Under the front of a hospital robot, two swivel castors must sit higher than the floor plate allows. Each needs a raised seat that also carries part of the tower. Datum: the castor's swivel axis, with the floor at z = 0.

- Castor: 128 high to the top of its plate; plate 100 across the robot by 85 along; M8 holes 80 across by 60 along. The wheel trails by 38 and sweeps a radius of 90.
- Floor plate: steel, 8 thick, top at z = 38, with a 184 hole on the axis.
- Tower: its base plate's underside is at z = 148, on spacers held by two M6 screws 45 outboard of the axis and 64 ahead of and behind it.
- Load: 1.5 kN on the wheel, in any swivel position.
- Wet floors.
- 300 a year.

The wheel has to swing through a full circle, so the seat bridges it: a channel with a flat top and two legs, open at both sides. It is laser cut from 6 mm S235 and bent twice, and its feet are welded to the floor plate. The chassis is then powder coated as one.

The legs are 188 mm apart inside, which leaves 4 mm beyond the wheel's sweep and sets them just outside the 184 mm hole. The top's underside is at z = 128, on the castor's plate.

The worst case has the wheel trailing fore and aft. One pair of bolts then takes 1.7 kN and the other pulls back 0.2 kN. If the legs gave no stiffness, the 114 mm wide top would see 67 N m. Less two 9 mm holes, that is about 117 MPa, half of yield.

The two tower holes are tapped M6 straight into the 6 mm top, so nobody has to hold a nut above the wheel.

CAD program (build123d, mm):

```python
"""Front castor pocket. The origin lies on the swivel axis in the top face, 134 above the floor; x points outboard and y runs along the robot."""

from build123d import *

CLEAR = {3: 3.4, 4: 4.5, 5: 5.5, 6: 6.6, 8: 9, 12: 13.5}
CASTOR_H = 128  # total height, floor to plate top
CASTOR_HX = 80  # bolt holes apart, along the plate's length
CASTOR_HY = 60  # bolt holes apart, along its width
FLOOR_Z = 30
FLOOR_T = 8
FLOOR_TOP = FLOOR_Z + FLOOR_T
PLATE_T = 6
POCKET_WIDTH, POCKET_LENGTH, POCKET_BEND = 114, 200, 8
POCKET_TOP = CASTOR_H + PLATE_T
POCKET_TAP_Y, FRONT_TAP_X = 64, 45
DOWN = (Align.CENTER, Align.CENTER, Align.MAX)
SIDES = (-1, 1)


def bore(d, depth):
    """A hole down from each of the builder's locations."""
    Cylinder(d / 2, depth, align=DOWN, mode=Mode.SUBTRACT)


FRONT_POCKET_TAPS = [(FRONT_TAP_X, side * POCKET_TAP_Y) for side in SIDES]


def channel(plane, span, leg, thickness, radius):
    """The section of a channel that hangs from the plane's origin, by its outside sizes."""
    with BuildSketch(plane) as section:
        with Locations((0, -leg)):
            RectangleRounded(span, 2 * leg, radius + thickness)
            RectangleRounded(span - 2 * thickness, 2 * (leg - thickness), radius, mode=Mode.SUBTRACT)
            Rectangle(span, leg, align=(Align.CENTER, Align.MAX), mode=Mode.SUBTRACT)
    return section.sketch


with BuildPart() as pocket:
    extrude(channel(Plane.YZ, POCKET_LENGTH, POCKET_TOP - FLOOR_TOP, PLATE_T, POCKET_BEND), POCKET_WIDTH / 2, both=True)
    with GridLocations(CASTOR_HX, CASTOR_HY, 2, 2):
        bore(CLEAR[8], PLATE_T)
    with Locations(*FRONT_POCKET_TAPS):
        bore(6, PLATE_T)

result = pocket.part
```
